- Goes between a controller board and the earthed aluminium panel that it is mounted on. It must keep the board's solder side off the metal, also when plugs are pushed in.
- Datum: one corner of the board, which measures 101.6 x 53.3 mm.
- Four M2.5 screws pass through board, plate and panel, at (14, 2.5), (15.2, 50.8), (96.5, 2.5) and (90.2, 50.8).
- Spacers 5 mm across and 3 mm long stand between plate and board, round the screws.
- The screws are 12 mm long, and the board is 1.6 mm thick. At least 4 mm of screw must remain for the panel and its nuts.
- 12 V and 5 V only, in a dry room.
- 50 a year.

This is an insulator first, so a flat piece of acrylic does the job, laser-cut in one pass with its four holes.

The thickness follows from the screws. Board, spacer and plate take 1.6 + 3 + 3 = 7.6 mm of the 12, which leaves 4.4 mm for panel and nut. A 3 mm sheet is also stiff enough to back the board when a plug is pushed in.

The plate stands out 6 mm beyond the board on every side, 113.6 x 65.3 mm in all. A loose strand at the board's edge then meets plastic before it meets the panel. The corners are rounded to 3 mm.

The holes are 3 mm, which gives the M2.5 screws room to find their nuts and still leaves the 5 mm spacers a rim to stand on.

The model, in CadQuery:

```python
"""Board plate."""

import cadquery as cq

MEGA_L = 101.6
MEGA_W = 53.3
MEGA_HOLES = ((14, 2.5), (15.2, 50.8), (96.5, 2.5), (90.2, 50.8))
BOARD_PLATE_T = 3
BOARD_PLATE_MARGIN = 6

plate = (
    cq.Workplane("XY")
    .center(MEGA_L / 2, MEGA_W / 2)
    .rect(MEGA_L + 2 * BOARD_PLATE_MARGIN, MEGA_W + 2 * BOARD_PLATE_MARGIN)
    .extrude(BOARD_PLATE_T)
    .edges("|Z")
    .fillet(3)
)
holes = cq.Workplane("XY").pushPoints(MEGA_HOLES).circle(1.5).extrude(BOARD_PLATE_T)

result = plate.cut(holes)
```
